- Takes the oncoming air's pressure to an airspeed sensor under a drone's nose panel.
- Datum: y aft along the panel, z = 0 on its top face. Air comes from -y.
- The panel is 1 mm thick, with a slot 2.4 mm wide from y = 1.6 to 12.4.
- A fairing covers the slot from y = 1 to 20. Its bed takes a 2 mm tube with its axis up to z = 2.2.
- The sensor's port is 2 mm in diameter, at z = -5.8, and points aft with its end at y = -2.
- A silicone hose, 1.8 mm bore and 13 mm long, joins the two. It needs 4 mm of grip on each.
- The mouth has to stand clear ahead of the fairing.
- Grass and knocks at every landing. 300 a year.

The sensor's port faces aft, so the tube must pass down through the panel and turn back on itself. One half-turn does it, and the piece stays a single bend in stainless tube, which survives grass better than plastic.

The tube is 2 mm outside with a 1.2 mm bore, so the 1.8 mm hose stretches over it and seals. The upper leg lies at z = 2.2 from y = -6 to 7, which puts the mouth 7 mm ahead of the fairing. The bend has a 4 mm radius, twice the tube's diameter, and drops the lower leg to z = -5.8, in line with the port.

That leg is 5 mm long and ends at y = 2, so the hose grips 4.5 mm. The hook spans y = 2 to 12 and passes the panel's slot from above. The mouth sits close to the panel, so the reading needs calibrating in flight.

CAD program (CadQuery, mm):

```python
"""Pitot tube."""

import cadquery as cq

PANEL_L = 43
PITOT = (13, 19, 5, 7)  # fairing: width, length, height; tube ahead of it
PITOT_D, PITOT_BORE, PITOT_Z = 2, 1.2, 2.2
PITOT_V, PITOT_R, PITOT_END = 7, 4, 2  # the tube turns back under the panel: y and radius of the bend, y of its end
PITOT_TIP, PITOT_LOW = PANEL_L / 2 - 1.5 - PITOT[1] - PITOT[3], PITOT_Z - 2 * PITOT_R

path = (
    cq.Workplane("YZ")
    .moveTo(PITOT_TIP, PITOT_Z)
    .lineTo(PITOT_V, PITOT_Z)
    .threePointArc((PITOT_V + PITOT_R, PITOT_Z - PITOT_R), (PITOT_V, PITOT_LOW))
    .lineTo(PITOT_END, PITOT_LOW)
)

pitot = (
    cq.Workplane("XZ", origin=(0, PITOT_TIP, PITOT_Z))
    .circle(PITOT_D / 2)
    .circle(PITOT_BORE / 2)
    .sweep(path)
)

result = pitot
```
